Design one link of a toy robot's track. Twenty-nine identical links make a loop, which a child snaps together and takes apart by hand.

- Pitch 12.2 mm. Each link must fold at least 36° inward against the next.
- The loop runs round ten-tooth sprockets of 19.74 mm pitch radius. Their teeth are 3.8 mm wide, narrow to 2.2 mm at the tip, 1.3 mm outside the pitch circle, and pull on a round member at the hinge line. The tooth gaps have 2.2 mm radius floors, 1.8 mm inside the pitch circle.
- The teeth stand in the middle of a drum of 30 mm diameter, 15.8 mm wide.
- The outer face runs on the floor 4.8 mm outside the hinge line.
- Two holes of the kit's pin size, 4.9 mm, go through the tread halfway between the hinges, 8 mm to each side of the track's middle. Their counterbores in the outer face are 5.9 mm wide and 0.8 mm deep.
- A fixed beam stands 20.1 mm from the track's middle on one side.
- Pull: up to 4 N. The track must stay on when the robot spins on the spot.
- Hard floors and carpet, no lubrication.
- 5.8 million a year.

At 5.8 million a year the hinge has to be moulded into the link, with no separate pins. Acetal suits it: it springs, slides dry and wears slowly.

Pegs of 2.6 mm snap through a 2.0 mm throat into 2.8 mm clips on the next link. The throats face the inside of the loop, so the 4 N pull bears on the clips' closed sides.

The sprocket pulls on a 3.4 mm bar between the pegs, which sits in the tooth gap with 0.1 mm of play at the floor. Two rails straddle the tooth with 0.3 mm a side and hold the track on in a spin. They reach 3.2 mm inside the hinge line, which leaves about 0.6 mm above the drum, and their bevels gather a tooth that comes in askew.

The tread is 38 mm wide, so it clears the beam by 1.1 mm. Pockets 1 mm deep thin it and leave ribs for grip. The mould parts on the underside, and two slides form pegs and clips.

CAD program (CadQuery, mm):

```python
"""Track link. x across, z toward the ground; the bar and its pegs at y = 0, the clips one pitch on."""

import math
import cadquery as cq

GRID = 8.0
HOLE_D, SEAT_D, SEAT_H = 4.9, 5.9, 0.8  # the kit's pin hole and its counterbore; the common standard for kits of beams and pins has 6.2, which leaves a thinner wall
DRAFT = 0.7
POCKET_RING = 7.1
LINK_PITCH = 12.2
LINK_W = 38.0
LINK_FACE, LINK_UNDER, LINK_GAP = 4.8, 2.6, 1.0  # tread and underside above the hinge line; gap between treads
TONGUE_W, TONGUE_L, NOTCH_L, LINK_SIDE_PLAY = 10.8, 2.0, 2.8, 0.25
BAR_D, RAIL_T, RAIL_L, RAIL_DEPTH, RAIL_PLAY, RAIL_LEAD = 3.4, 2.0, 9.2, 3.2, 0.3, (0.9, 1.3)
PEG_D, PEG_L = 2.6, 4.2
CLIP_D, CLIP_T, CLIP_BORE, CLIP_THROAT = 4.8, 2.2, 2.8, 2.0
LINK_WING = [(TONGUE_W / 2 + LINK_SIDE_PLAY + CLIP_T, LINK_UNDER), (LINK_W / 2 - 1.5, LINK_UNDER + 0.2), (LINK_W / 2, LINK_FACE - 1.4)]  # its underside
TREAD_BEVEL = [(LINK_W / 2, LINK_FACE - 0.8), (LINK_W / 2 - 1.0, LINK_FACE)]
TREAD_RIB, TREAD_DEPTH = 1.0, 1.0
TOOTH_W = 3.8


def turned(profile):
    """A body of revolution about x from (radius, place along the axis) corners."""
    return cq.Workplane("XZ").polyline([(x, r) for r, x in profile]).close().revolve(360, (0, 0, 0), (1, 0, 0))


tongue, notch, tread = TONGUE_W / 2, TONGUE_W / 2 + LINK_SIDE_PLAY, LINK_WING + TREAD_BEVEL
front, back, middle = LINK_GAP / 2, LINK_PITCH - LINK_GAP / 2, LINK_PITCH / 2
inner, lean, (wide, high) = TOOTH_W / 2 + RAIL_PLAY, (LINK_UNDER + RAIL_DEPTH) * math.tan(math.radians(DRAFT)), RAIL_LEAD

# they reach down beside the teeth, nearly to the drum, and their bevels gather a tooth that comes in askew
rail_side = (
    cq.Workplane("YZ")
    .polyline([(0, LINK_UNDER), (-0.9, -1.2), (0.3, -RAIL_DEPTH), (RAIL_L - 1, -RAIL_DEPTH), (RAIL_L - lean, -1.2), (RAIL_L, LINK_UNDER)])
    .close()
    .extrude(tongue, both=True)
)
rails = (
    cq.Workplane("XZ")
    .polyline([(inner - lean / 2, LINK_UNDER), (inner + lean / 3, high - RAIL_DEPTH), (inner + wide, -RAIL_DEPTH), (inner + RAIL_T - lean, -RAIL_DEPTH), (inner + RAIL_T, LINK_UNDER)])
    .close()
    .extrude(LINK_PITCH, both=True)
    .mirror("YZ", union=True)
    .intersect(rail_side)
)

# the bar that the sprocket pulls
bar = (
    cq.Workplane("YZ")
    .moveTo(-BAR_D / 2, LINK_UNDER)
    .lineTo(-BAR_D / 2, 0)
    .threePointArc((0, -BAR_D / 2), (BAR_D / 2, 0))
    .lineTo(BAR_D / 2, LINK_UNDER)
    .close()
    .extrude(tongue, both=True)
)

link = (
    cq.Workplane("XZ", origin=(0, front, 0))
    .polyline(tread + [(-x, z) for x, z in tread[::-1]])
    .close()
    .extrude(front - back)
    .cut(cq.Workplane(origin=(0, LINK_PITCH, 0)).box(2 * notch, 2 * NOTCH_L, 2 * LINK_PITCH))
    .union(
        cq.Workplane(origin=(0, (front - TONGUE_L) / 2, LINK_UNDER))
        .box(TONGUE_W, TONGUE_L + front, LINK_FACE - LINK_UNDER, centered=(True, True, False))
    )
    .union(bar)
    .union(rails)
)

mouth = [(CLIP_THROAT / 2, 0), (CLIP_THROAT / 2, -1.2), (PEG_D / 2 + 0.3, -CLIP_D / 2)]
clip = (
    cq.Sketch()
    .circle(CLIP_D / 2)
    .polygon([(-CLIP_D / 2 + 0.1, 0), (-LINK_GAP / 2, 0), (-LINK_GAP / 2, LINK_UNDER), (-CLIP_D / 2 - 0.5, LINK_UNDER), (-CLIP_D / 2 + 0.1, 0)])
    .circle(CLIP_BORE / 2, mode="s")
    .polygon([(-y, z) for y, z in mouth] + mouth[::-1] + [(-CLIP_THROAT / 2, 0)], mode="s")
    .clean()
)
for side in (1, -1):
    link = link.union(turned([(0, side * tongue), (PEG_D / 2, side * tongue), (PEG_D / 2, side * (tongue + PEG_L - 0.5)), (PEG_D / 2 - 0.4, side * (tongue + PEG_L)), (0, side * (tongue + PEG_L))]))
    link = link.union(cq.Workplane("YZ", origin=(side * notch, LINK_PITCH, 0)).placeSketch(clip).extrude(side * CLIP_T))

# tread pattern
outer_pockets = (
    cq.Workplane(origin=(0, middle, LINK_FACE))
    .rarray(2 * 13.0, 2 * 2.3, 2, 2)
    .rect(8.0, 4.6 - TREAD_RIB)
    .extrude(-TREAD_DEPTH)
    .edges("|Z")
    .fillet(0.5)
)
middle_pocket = (
    cq.Workplane(origin=(0, 3.0, LINK_FACE - TREAD_DEPTH))
    .box(12.0, LINK_PITCH - NOTCH_L - 3.0, TREAD_DEPTH, centered=(True, False, False))
)
tongue_pocket = (
    cq.Workplane(origin=(0, 3.0 - TREAD_RIB - 1.5 * TONGUE_L, LINK_FACE))
    .rect(TONGUE_W - 2 * TREAD_RIB, 3 * TONGUE_L)
    .extrude(-TREAD_DEPTH)
    .edges("|Z")
    .fillet(0.5)
)
rings = (
    cq.Workplane(origin=(0, middle, LINK_FACE))
    .pushPoints([(GRID, 0), (-GRID, 0)])
    .circle(POCKET_RING / 2 + 0.2)
    .extrude(-TREAD_DEPTH)
)
link = (
    link.cut(outer_pockets.cut(rings))
    .cut(middle_pocket.cut(rings))
    .cut(tongue_pocket)
    .copyWorkplane(cq.Workplane(origin=(0, middle, LINK_FACE)))
    .pushPoints([(GRID, 0), (-GRID, 0)])
    .cboreHole(HOLE_D, SEAT_D, SEAT_H)
)

result = link
```
